Please design the spur gear that passes a robot wrist's tilting drive on to its side shaft. It runs in oil at up to 330 rpm, in both directions, and carries 16.4 N m at peak.

All positions are measured along the shaft from the face of its ball bearing.
- Shaft: 15 mm, with a 5 × 5 × 14 key from 4 to 18 mm, standing 2 mm proud. The shaft ends at 30.5 mm, where an M6 screw and washer clamp the gear against the bearing's inner ring.
- Bearing: 15 × 32 mm. A 2 mm retaining plate with a 27 mm hole lies on its outer ring.
- Mate: 51 teeth, module 1, 20°, unshifted, 50 mm away, from 21 to 31 mm.
- Another gear leaves 26 mm of radius from 8 to 18 mm.

Gear play is 0.02 mm, though the shaft distance varies a little between housings. Yearly need: 1,000.

Module 1 at 50 mm from a 51-tooth mate leaves 49 teeth: (51 + 49) / 2 = 50. The tooth force is 16.4 / 0.0245 = 670 N over a 10 mm face. With reversing load and little play allowed, I take 16MnCr5, hobbed, case-hardened and ground. Grinding in thickness grades of 0.01 mm lets assembly pick a gear for each housing.

A hub reaches from the teeth to the bearing, so the clamp screw holds everything in one stack. It is 26 mm across, well inside the room beside the neighbouring gear. Over the last 3 mm it steps down to 23 mm, to pass the retaining plate with 2 mm all round and touch only the inner ring.

The keyway is broached right through. Over it the 26 mm hub keeps 3.2 mm of metal. The key presses with 16.4 / 0.0075 = 2.2 kN on about 18 mm², or 120 MPa.

The model, in build123d:

```python
"""Bend side gear. The ball bearing's face lies at z = 617, and the brief's positions count from there toward -z."""

import math
from typing import NamedTuple
from build123d import *

LEAD_IN = 0.5
CENTRE_HOLE = 2.2
BACKLASH = 0.01
HOB_R, NECK_FILLET = 30, 1
PITCH = {3: 0.5, 4: 0.7, 5: 0.8, 6: 1, 8: 1.25, 10: 1, 12: 1.75, 16: 1.5, 30: 1.5}  # M10, M16 and M30 are fine threads


def polar(r, angle):
    return r * math.cos(math.radians(angle)), r * math.sin(math.radians(angle))


class Gear(NamedTuple):
    module: float
    teeth: int
    shift: float = 0
    angle: float = 20

    @property
    def tip(self):
        return self.module * (self.teeth + 2 + 2 * self.shift)


class Round(NamedTuple):
    """A turned shape: its outer and inner steps as (diameter, from z, to z), the ends that have a centre hole, the grooves
    of its circlips, and the neck in which the hob runs out, as (diameter, z of the teeth's end, the way to the shank)."""
    outer: list
    inner: list = []
    centres: list = []
    grooves: list = []
    neck: tuple = ()


class Key(NamedTuple):
    """DIN 6885 A, with the depth of its seat in the shaft."""
    width: float
    height: float
    length: float
    sunk: float


SIDE_KEY = Key(5, 5, 14, 3)
SIDE_GEAR_5 = Gear(1, 49)
PLANE_5 = (586, 596)
WRIST_FLOOR = 617
SIDE_WHEEL_5 = Round([(SIDE_GEAR_5.tip, *PLANE_5), (26, PLANE_5[1], 614), (23, 614, WRIST_FLOOR)], [(15, PLANE_5[0], WRIST_FLOOR)])


def rounded(*corners):
    """A polygon of corners (x, y) or (x, y, radius)."""
    points, arcs = [Vector(c[:2]) for c in corners], []
    for k, corner in enumerate(corners):
        here, radius = points[k], corner[2] if len(corner) > 2 else 0
        back, on = (points[k - 1] - here).normalized(), (points[(k + 1) % len(points)] - here).normalized()
        half = math.acos(back.dot(on)) / 2
        leg, rise = radius / math.tan(half), radius / math.sin(half) - radius
        arcs.append([here + back * leg, here + (back + on).normalized() * rise, here + on * leg] if radius else [here])
    return joined(arcs)


def joined(arcs):
    edges = []
    for arc, following in zip(arcs, arcs[1:] + arcs[:1]):
        if len(arc) == 3:
            edges.append(Edge.make_three_point_arc(*arc))
        if (following[0] - arc[-1]).length > 1e-6:
            edges.append(Edge.make_line(arc[-1], following[0]))
    return Face(Wire(edges))


def oblong(x0, x1, y0, y1, r=0):
    return rounded((x0, y0, r), (x1, y0, r), (x1, y1, r), (x0, y1, r))


def slab(sketch, z0, z1, at=Location(), top=0, bottom=0, taper=0, mode=Mode.ADD):
    """Extrudes a sketch from z0 to z1 of the frame `at`, and rounds its top and bottom edges."""
    with BuildPart() as block:
        extrude(Pos(0, 0, z0) * sketch, amount=z1 - z0, dir=(0, 0, 1), taper=taper)
        for radius, end in ((top, -1), (bottom, 0)):
            if radius:
                fillet(block.edges().group_by(Axis.Z)[end], radius)
    add(at * block.part, mode=mode)


def spun(*corners, at=Location()):
    """The solid that corners (r, z) or (r, z, radius) sweep about z."""
    return at * Solid.revolve(Rot(90, 0, 0) * rounded(*corners), 360, Axis.Z)


def contour(steps, inner=False):
    """The (r, z) line along turned steps, with a lead-in on each outside corner."""
    way, line = (-1 if inner else 1), []
    for k, (d, z0, z1) in enumerate(steps):
        ends = []
        for neighbour, z, inward in ((k - 1, z0, 1), (k + 1, z1, -1)):
            drop = way * (d - steps[neighbour][0]) / 2 if 0 <= neighbour < len(steps) else 2
            c = min(LEAD_IN, (z1 - z0) / 4) if drop > 2 * LEAD_IN - 0.1 else 0
            ends.append(([(d / 2 - way * c, z), (d / 2, z + inward * c)] if c else [(d / 2, z)])[::inward])
        line += ends[0] + ends[1]
    return line


def neck_arcs(shape):
    """Three points (r, z) on each of a neck's arcs: the fillet under the teeth, and the hob's way out to the shank."""
    d, z, way = shape.neck
    arc = lambda r, angles: [Vector(d / 2 + r - u, z + way * (NECK_FILLET + v)) for u, v in (polar(r, a) for a in angles)]
    return arc(NECK_FILLET, (-90, -45, 0)), arc(HOB_R, (0, 13, 26))


def turned(shape):
    """Revolves a Round; a bore that ends inside it has a flat floor."""
    z0, z1 = shape.outer[0][1], shape.outer[-1][2]
    end = lambda z, inward: [(0, z + inward * CENTRE_HOLE), (CENTRE_HOLE * math.tan(math.radians(30)), z)] if z in shape.centres else [(0, z)]
    add(spun(*end(z0, 1), *contour(shape.outer), *end(z1, -1)[::-1]))
    if shape.inner:
        bore, (d0, a, _), (d1, _, b) = contour(shape.inner, inner=True), shape.inner[0], shape.inner[-1]
        bore = bore if a == z0 else [(d0 / 2, a), *bore[2:]]
        bore = bore if b == z1 else [*bore[:-2], (d1 / 2, b)]
        add(spun((0, a), *bore, (0, b)), mode=Mode.SUBTRACT)
    for d, a, b in shape.grooves:
        add(spun((d / 2, a), (d, a), (d, b), (d / 2, b)), mode=Mode.SUBTRACT)
    if shape.neck:
        corner, arc = neck_arcs(shape)
        rim = [[Vector(shape.neck[0], arc[-1].Y)], [Vector(shape.neck[0], corner[0].Y)]]
        add(Solid.revolve(Rot(90, 0, 0) * joined([corner, arc, *rim]), 360, Axis.Z), mode=Mode.SUBTRACT)


def tooth_gap(module, teeth, shift, pressure_angle, backlash):
    """The space between two involute teeth, on the x axis."""
    angle, r = math.radians(pressure_angle), module * teeth / 2
    base, root, tip = r * math.cos(angle), r - module * (1.25 - shift), r + module * (1 + shift)

    def flank(q, side):
        roll = math.acos(min(base / q, 1))
        half = (module * (math.pi / 2 - 2 * shift * math.tan(angle)) + backlash) / (2 * r) + math.tan(roll) - roll - math.tan(angle) + angle
        return Vector(q * math.cos(half), side * q * math.sin(half))

    start, end = max(base, root), tip + 0.1 * module
    low, high = ([flank(q, side) for q in (start, start + 0.4 * (end - start), end)] for side in (-1, 1))
    floor = [[flank(root, 1)], [flank(root, -1)]] if root < base - 0.02 else []
    return joined([low, [Vector(end + 0.2 * module, 0)], high[::-1], *floor])


def toothed(shape, gear):
    """The step of a Round that carries the teeth."""
    return next(s[1:] for s in shape.outer if s[0] == gear.tip)


def spur_teeth(shape, gear):
    z0, z1 = toothed(shape, gear)
    gap = Solid.extrude(Pos(0, 0, z0 - 0.5) * tooth_gap(*gear, BACKLASH), (0, 0, z1 - z0 + 1))
    add([Rot(0, 0, 360 * (k + 0.5) / gear.teeth) * gap for k in range(gear.teeth)], mode=Mode.SUBTRACT)


def keyway(d, key, z0, z1):
    slab(oblong(-keyway_depth(d, key), 0, -key.width / 2, key.width / 2), z0 - 1, z1 + 1, mode=Mode.SUBTRACT)


def keyway_depth(d, key):
    return d / 2 + key.height - key.sunk + 0.3


def pilot(cut):
    """Diameter and depth of the drilled hole under a thread or a reamed hole."""
    if cut.kind == "tap":
        return round((cut.d - PITCH[cut.d]) * 20 + 0.01) / 20, cut.depth + 2 * PITCH[cut.d]
    return (round(cut.d) - (0.2 if cut.d <= 13 else 0.25), cut.depth + 0.5) if cut.kind == "ream" else (cut.d, cut.depth)


def removed(cut):
    r, top = cut.d / 2, cut.over + 0.01
    if cut.sketch:
        return cut.at * Solid.extrude(Pos(0, 0, -cut.depth) * cut.sketch, (0, 0, cut.depth + top + 0.1))
    if cut.kind == "pocket":
        return spun((0, top), (r, top), (r, -cut.depth), (0, -cut.depth), at=cut.at)
    if cut.kind == "seat":
        return spun((0, top), (r + LEAD_IN + top, top), (r, -LEAD_IN), (r, -cut.depth), (0, -cut.depth), at=cut.at)
    if cut.kind == "spigot":
        return spun((r - LEAD_IN - top, top), (r, -LEAD_IN), (r, -cut.depth), (cut.cored / 2, -cut.depth), (cut.cored / 2, top), at=cut.at)
    d, depth = pilot(cut)
    step = [(r, -cut.depth), (d / 2, -cut.depth)] if d < cut.d else []
    return spun((0, top), (r, top), *step, (d / 2, -depth), (0, -depth - 0.3 * d), at=cut.at)


def machine(cuts):
    """Takes faces, bores and holes out of the part that is being built."""
    for kinds in (("face",), ("pocket", "slot", "groove"), ("seat", "spigot"), ("drill", "ream", "tap")):
        if tools := [removed(cut) for cut in cuts if cut.kind in kinds]:
            add(tools, mode=Mode.SUBTRACT)


shape = SIDE_WHEEL_5
cuts = ()
gear = SIDE_GEAR_5
key = SIDE_KEY

with BuildPart() as part:
    turned(shape)
    if gear:
        spur_teeth(shape, gear)
    if key:
        keyway(shape.inner[0][0], key, *shape.inner[0][1:])
    machine(cuts)

result = part.part
```
